- **Job:** tells a perpetual calendar watch how many days each month lacks from 31, over a four-year cycle.
- **Motion:** turns anticlockwise, seen from the dial, by 7.5 degrees a month.
- **Hub:** a 1.51 mm seat above a shoulder, with 0.4 of height.
- **Feeler:** a steel finger 0.25 wide, moving almost radially. For a month of 31 days its tip must rest 4.3 mm from the cam's axis.
- **Reading:** the feeler's lever pivots 8.15 mm from the tip and must swing 1.85 degrees further in for each missing day.
- **Timing:** the lever is lifted clear before the cam steps.
- **February:** 28, 28, 29 and 28 days in the four years.
- **Force:** about 0.16 N at the tip.
- **Yearly number:** 50.

A swing of 1.85 degrees at 8.15 mm is 0.263 mm, so that is the depth for each missing day. Months of 30 days get notches 0.26 deep, the leap February 0.53 and the other three 0.79. A half-day error would take 0.13 mm, which a laser cut holds with ease.

The rest of the rim is a plain circle of radius 4.3, for the long months. Five short months a year make 20 notches in all. No two short months follow each other, so there is always a full month of rim between notches.

Each notch for a month of 30 days is 0.45 wide, which gives the 0.25 feeler 0.1 on each side as it enters. That would be too little for February. The lever turns 5.5 degrees on the way to the floor of a 0.79 notch, so the feeler leans by 0.08 over that depth, and its tip drifts 0.01 the same way. At the mouth of a 0.45 notch only 0.01 would be left, which play in the pivots can take up, and the feeler might then hang short of the floor. So the four February notches are 0.65 wide. That gives 0.11 at the mouth, and still leaves 0.58 of rim before April's notch. Its walls can be square, because the feeler is lifted out before the cam moves.

I cut the cam from 0.3 mm spring steel strip, which wears little under the feeler. The 1.5 bore is drilled under size, reamed and pressed on the hub. A drill alone can cut 0.01 or more over size, and that is all the grip that the 1.51 seat gives.

The part in OpenSCAD (millimetres):

```openscad
// Programme cam. A notch for each short month of four years, as deep as the days that it lacks.

$fn = 96;

function polar(r, angle, about = [0, 0]) = about + r * [cos(angle), sin(angle)];

function heading(p, q) = atan2(q[1] - p[1], q[0] - p[0]);

// The point a from p and b from q, to the left of the way from p to q.
function meet(p, a, q, b, side = 1) =
    let (c = norm(q - p))
    polar(a, heading(p, q) + side * acos((a * a + c * c - b * b) / (2 * a * c)), p);

THIN = 0.3; // strip for wheels, stars, levers and numerals
SUB_OFF = 10.7;
MONTH = 5;
MODULE = 0.3;
PROGRAMME_WHEEL_TEETH = 48;
MONTH_PINION_TEETH = 12;

function shift(teeth) = teeth < 12 ? 0.3 : 0;

function pitch_r(teeth) = MODULE * (teeth / 2 + shift(teeth));

function apart(teeth, other) = pitch_r(teeth) + pitch_r(other);

CENTRE = [0, 0];
DATE_AT = [SUB_OFF, 0];
MONTH_AT = [0, -SUB_OFF];
HUB_D = [1.9, 1.8, 1.7, 1.6, 1.5, 1.4]; // each level has its own seat on a hub, and is pressed home against the step below
PROGRAMME_AT = meet(CENTRE, 12.55, MONTH_AT, apart(PROGRAMME_WHEEL_TEETH, MONTH_PINION_TEETH));
LEVER_AT = [17.5, -6.65];
MONTH_DAYS = [
    for (february = [28, 28, 29, 28])
        each [31, february, 31, 30, 31, 30, 31, 31, 30, 31, 30, 31]
];
CAM_R = 4.3;
SNAIL_R = 1.8;
ONE_DAY = 360 / 31;
LEVER_DAY = ONE_DAY * SNAIL_R / (norm(DATE_AT - LEVER_AT) + SNAIL_R); // the lever's swing that adds one day
FEELER_ANGLE = heading(PROGRAMME_AT, LEVER_AT) + 65;
FEELER = polar(CAM_R, FEELER_ANGLE, PROGRAMME_AT);

one_day = LEVER_DAY * PI / 180 * norm(FEELER - LEVER_AT);

module notch(days) {
    width = days == 30 ? 0.45 : 0.65; // the feeler leans on its way down February's deeper notches
    translate([CAM_R, 0])
        square([2 * (31 - days) * one_day, width], center = true);
}

module cam() {
    linear_extrude(THIN)
        difference() {
            circle(CAM_R);
            circle(d = HUB_D[4]);
            for (month = [1 : len(MONTH_DAYS)]) {
                days = MONTH_DAYS[month - 1];
                if (days < 31)
                    rotate((MONTH - month) * 360 / len(MONTH_DAYS))
                        notch(days);
            }
        }
}

cam();
```
